This piece joins both legs of a running robot to its trunk; 20 a year. The datum is the middle of the hip axis: x forward, y left, z up.

On each side a drum of 124 mm stands at y = ±138. Its lug, 88 mm wide, reaches inward to y = ±24 between z = 112 and 150, with M6 threads in its top at (±28, ±60) and (±8, ±34). A 9 mm fillet joins each side of the lug to the drum.

The trunk's column, 96 mm square and centred on x = 5, stands at z = 162. Four M6 screws come down through it at x = -20 and 40, y = ±38, and two 4 mm dowels set it at (48, ±36.5).

An equipment box hangs behind x = -55 by M4 screws at y = ±25 and ±65, z = 128. Two 8 mm cables rise through the middle into the column, within y = ±32, and a thin sensor lead enters from the front.

On one leg the ground pushes up with 1,384 N at y = 138, which bends the middle with 191 N m.

I make it an upside-down channel, milled from a 6061 block of 110 x 200 x 50 mm. The ends are scooped to 125 mm diameter, so the drums stand close.

The lugs slide into the channel. It is 88 mm wide only over its top 6 mm, where it guides them; below that the walls thin from 11 to 5.5 mm. The guide's four end corners are rounded to 10 mm radius. Left sharp, at x = ±44, y = ±93.6, they would cut 0.4 mm into the fillets between lug and drum: the lugs would stop 2 mm short, and the lug screws would miss their threads. The top is 12 mm thick. That gives the column's screws 12 mm of thread and leaves 5.5 mm under the sunk heads of the lug screws. The dowels stand in 4 mm holes, 6 mm deep.

An opening of 78 x 48 mm lets the cables up, and a 12 mm hole in the front wall takes the sensor lead. The opening makes the weakest section: walls and remaining top have about 181,000 mm⁴, with the lower edge 31 mm from the neutral line. So 191,000 x 31 / 181,000 = 33 MPa, or about 36 at the lower edge under a small hole in the front wall. The edge of that hole, 21 mm from the neutral line, sees 22 MPa tripled, or about 66; 6061-T6 stands about 97 in fatigue.

The box's screws go into threads through the 5.5 mm rear wall.

CAD program (CadQuery, mm):

```python
"""Pelvis."""

import cadquery as cq

HIP_Y = 138
DRUM_D = 124
LUG_HALF = 44
PELVIS_HALF, PELVIS_END, PELVIS_Z, LUG_TOP, PELVIS_TOP = 55, 100, 112, 150, 162
PELVIS_HOLES = ((-42, 131, 12), (6, 125, 5.5), (24, 120, 4.5))  # in its front: y, z, diameter
LUG_BOLTS = [(sign * y, side * (HIP_Y - x)) for x, y in ((78, 28), (104, 8)) for sign in (-1, 1) for side in (-1, 1)]
COLUMN_BOLT_X = (-20, 40)
COLUMN_BOLT_Y = 38
COLUMN_BOLTS = [(x, sign * COLUMN_BOLT_Y) for x in COLUMN_BOLT_X for sign in (-1, 1)]
COLUMN_DOWEL = 4  # two at each end of the column set its heading
COLUMN_FOOT_DOWELS = [(48, -36.5), (48, 36.5)]
HIP_BOX_BOLTS = [(y, 128) for y in (-65, -25, 25, 65)]
WALL = 5.5
HIPS = [(0, HIP_Y), (0, -HIP_Y)]


def level(z):
    return cq.Workplane("XY", origin=(0, 0, z))


pelvis = (
    level(PELVIS_Z)
    .rect(2 * PELVIS_HALF, 2 * PELVIS_END)
    .extrude(PELVIS_TOP - PELVIS_Z)
    .pushPoints(HIPS)
    .circle(DRUM_D / 2 + 0.5)
    .cutBlind(PELVIS_TOP - PELVIS_Z)
)

# for the drums' lugs; its mouths are rounded to clear the fillets between lug and drum
channel = (
    level(PELVIS_Z)
    .rect(2 * LUG_HALF, 2 * HIP_Y)
    .extrude(LUG_TOP - PELVIS_Z)
    .pushPoints(HIPS)
    .circle(DRUM_D / 2 + 0.5)
    .extrude(LUG_TOP - PELVIS_Z)
    .edges("|Z")
    .edges(cq.selectors.BoxSelector((-PELVIS_HALF, -PELVIS_END, PELVIS_Z), (PELVIS_HALF, PELVIS_END, LUG_TOP)))
    .fillet(10)
)
pelvis = pelvis.cut(channel)

hollow = level(PELVIS_Z).rect(2 * (PELVIS_HALF - WALL), 2 * HIP_Y).extrude(LUG_TOP - 6 - PELVIS_Z)
pelvis = pelvis.cut(hollow)

# way for the knee cables
cable_way = level(LUG_TOP).center(3, 0).rect(78, 48).extrude(PELVIS_TOP - LUG_TOP).edges("|Z").fillet(10)
pelvis = pelvis.cut(cable_way)

pelvis = (
    pelvis.faces(">Z")
    .workplane(origin=(0, 0, PELVIS_TOP))
    .pushPoints(LUG_BOLTS)
    .cboreHole(6.6, 10.5, PELVIS_TOP - LUG_TOP - 5.5)
    .pushPoints(COLUMN_BOLTS)
    .hole(6)
    .pushPoints(COLUMN_FOOT_DOWELS)
    .hole(COLUMN_DOWEL, 6)
)

pelvis = pelvis.cut(
    cq.Workplane("YZ", origin=(-PELVIS_HALF, 0, 0)).pushPoints(HIP_BOX_BOLTS).circle(4 / 2).extrude(WALL)
)
for y, z, diameter in PELVIS_HOLES:
    pelvis = pelvis.cut(
        cq.Workplane("YZ", origin=(PELVIS_HALF, y, z)).circle(diameter / 2).extrude(-WALL)
    )

result = pelvis
```
